Spectacles of 45 g rest on the nose by two of these, for hours at a time, on sweaty skin. Each is moulded round a nickel silver stem that pivots on a small screw. From the screw's axis, the stem's neck, 2.2 mm wide and 0.6 mm thick, runs forward to a crossbar that is 5 mm long and lies from 1.6 to 2.4 mm out. The metal box round the screw ends 1.0 mm out, and the part must clear it when square to it yet meet it after rocking by about 10°. The box's front is 2.2 mm long in the direction of the crossbar. It should hardly show. 200,000 a year.

Comfort asks for something soft, and the look for something clear, so the pad is plasticised PVC. Sweat and skin oil slowly draw the plasticiser out, so the grade must be free of phthalates and made for long contact with skin. It is moulded straight round the stem, which saves a fitting step, and the crossbar keys it in place.

An oval of 12 × 6.5 mm, long in the direction of the crossbar, spreads the load. After rounding, about 40 mm² lies flat on the nose: 0.22 N / 40 mm² = 5.5 kPa.

The back lies 1.2 mm from the screw, which leaves 0.2 mm to the box when the pad is square to it. The box's corners, 1.49 mm from the axis, meet it after 11.5°. At 1.8 mm thick, the pad covers the crossbar by 0.4 mm behind and 0.6 mm in front, so no metal is felt. Both edges are rounded by 0.8 mm to leave no line on the skin.

CAD program (FreeCAD, mm):

```python
"""Nose pad."""

import FreeCAD as App
import Part
from FreeCAD import Vector

PAD_L, PAD_W, PAD_T, PAD_EDGE, PAD_BACK = 12, 6.5, 1.8, 0.8, 1.2
STEM_T, STEM_W, STEM_L, STEM_FOOT = 0.6, 2.2, 1.6, (0.8, 5)


def make_pad_stem():
    foot_t, foot_w = STEM_FOOT
    foot = Part.makeBox(foot_t, foot_w, STEM_T, Vector(STEM_L, -foot_w / 2, -STEM_T / 2))
    upright = [e for e in foot.Edges if abs(e.tangentAt(e.FirstParameter).z) > 0.9]
    foot = foot.makeFillet(STEM_T / 2, upright)
    stem = Part.makeBox(STEM_L, STEM_W, STEM_T, Vector(0, -STEM_W / 2, -STEM_T / 2))
    return stem.fuse(foot).removeSplitter()


outline = Part.Ellipse(
    Vector(PAD_BACK, PAD_L / 2, 0),
    Vector(PAD_BACK, 0, PAD_W / 2),
    Vector(PAD_BACK, 0, 0),
)
pad = Part.Face(Part.Wire(outline.toShape())).extrude(Vector(PAD_T, 0, 0))
rims = [e for e in pad.Edges if e.isClosed()]
pad = pad.makeFillet(PAD_EDGE, rims).cut(make_pad_stem())

result = pad
Part.show(result)
```
